The leads of a rover's arm come up through the middle of its turret and turn outward under the shoulder. They must be held flat there, so that the swinging arm doesn't catch them.
- Datum: turret axis, z = 0 on the plastic guide over which the leads bend; x is the way they run.
- Eight leads, 3 to 5 thick, lie side by side, 31 wide in all. They are to be held at x = 34 to 40.
- Two M4 screws stand at x = 29.7, y = ±29.7, and also clamp the guide below.
- The arm passes 20 above the guide; the turret plate ends at x = 42.
- The leads carry plugs and are laid first.
- Number a year: one.

Since the leads are already in place with their plugs on, the part can't be a closed eye. It is an arch, open below, that is set over them and screwed down.

The opening is 36 × 6: the 31 of leads with some ease, and 1 above the thickest, so they are kept flat without being pinched. Its upper corners are rounded. With 2 of roof the arch is 8 high, well under the arm.

The walls beside the leads are 4 thick. From each a 2 mm ear reaches back to its screw, since the screws stand behind the arch and further out.

It carries only the stiffness of the leads. PA12 powder printing suits the small arch with its thin ears, as it needs no supports, and nylon is kind to cable sheaths.

The part in FreeCAD (millimetres):

```python
"""Cable bridge."""

import math
import FreeCAD as App
import Part
from FreeCAD import Vector

SIDES = (-1, 1)
CLEAR = {2: 2.4, 2.5: 2.9, 3: 3.4, 4: 4.5, 5: 5.5, 6: 6.6, 8: 9}
BASE_WHEEL_CIRCLE = 84
CABLE_GUIDE = 2
CABLE_BRIDGE_U = (34, 40)
CABLE_BRIDGE = (36, 6)


def polar(radius, angle):
    return radius * math.cos(math.radians(angle)), radius * math.sin(math.radians(angle))


def circle_of(diameter, count, start=0):
    return [polar(diameter / 2, start + k * 360 / count) for k in range(count)]


def rods(d, z0, z1, points=((0, 0),)):
    """Round bars along z."""
    return [Part.makeCylinder(d / 2, z1 - z0, Vector(x, y, z0)) for x, y in points]


def block(xs, ys, zs):
    return Part.makeBox(*(b - a for a, b in (xs, ys, zs)), Vector(xs[0], ys[0], zs[0]))


def both(size):
    return -size / 2, size / 2


def tangents(discs):
    """The corners of the polygon that joins discs (x, y, radius), given anticlockwise, by their outer tangents."""
    points = []
    for (x0, y0, r0), (x1, y1, r1) in zip(discs, [*discs[1:], discs[0]]):
        normal = math.degrees(math.atan2(y1 - y0, x1 - x0) - math.acos((r0 - r1) / math.hypot(x1 - x0, y1 - y0)))
        c, s = polar(1, normal)
        points.append((Vector(x0 + r0 * c, y0 + r0 * s, 0), Vector(x1 + r1 * c, y1 + r1 * s, 0), normal))
    return points


def hull(discs):
    """The face that a band round the discs encloses."""
    runs = tangents(discs)
    edges = []
    for (x, y, r), before, after in zip(discs, [runs[-1], *runs], runs):
        middle = polar(r, before[2] + (after[2] - before[2]) % 360 / 2)
        edges.append(Part.Arc(before[1], Vector(x + middle[0], y + middle[1], 0), after[0]).toShape())
        edges.append(Part.LineSegment(after[0], after[1]).toShape())
    return Part.Face(Part.Wire(edges))


BASE_WHEEL_SCREWS = circle_of(BASE_WHEEL_CIRCLE, 4, -45)


def make_cable_bridge():
    """Goes over the arm's cables once they are laid, and holds them flat under the swinging shoulder; z = 0 lies on the cable guide."""
    (ear, side), (width, height), (near, far) = BASE_WHEEL_SCREWS[1], CABLE_BRIDGE, CABLE_BRIDGE_U
    bridge = block(CABLE_BRIDGE_U, both(width + 8), (0, height + 2))
    ears = []
    for s in SIDES:
        face = hull([(ear, s * side, 5), ((near + far) / 2, s * (width / 2 + 4), 2.5)])
        ears.append(face.extrude(Vector(0, 0, CABLE_GUIDE)))
    bridge = bridge.multiFuse(ears).removeSplitter()
    channel = block(CABLE_BRIDGE_U, both(width), both(2 * height))
    along_x = [e for e in channel.Edges if e.BoundBox.YLength < 0.1 and e.BoundBox.ZLength < 0.1]
    bridge = bridge.cut(channel.makeFillet(1.5, along_x))
    for hole in rods(CLEAR[4], 0, CABLE_GUIDE, BASE_WHEEL_SCREWS[:2]):
        bridge = bridge.cut(hole)
    return bridge.removeSplitter()


result = make_cable_bridge()
Part.show(result)
```
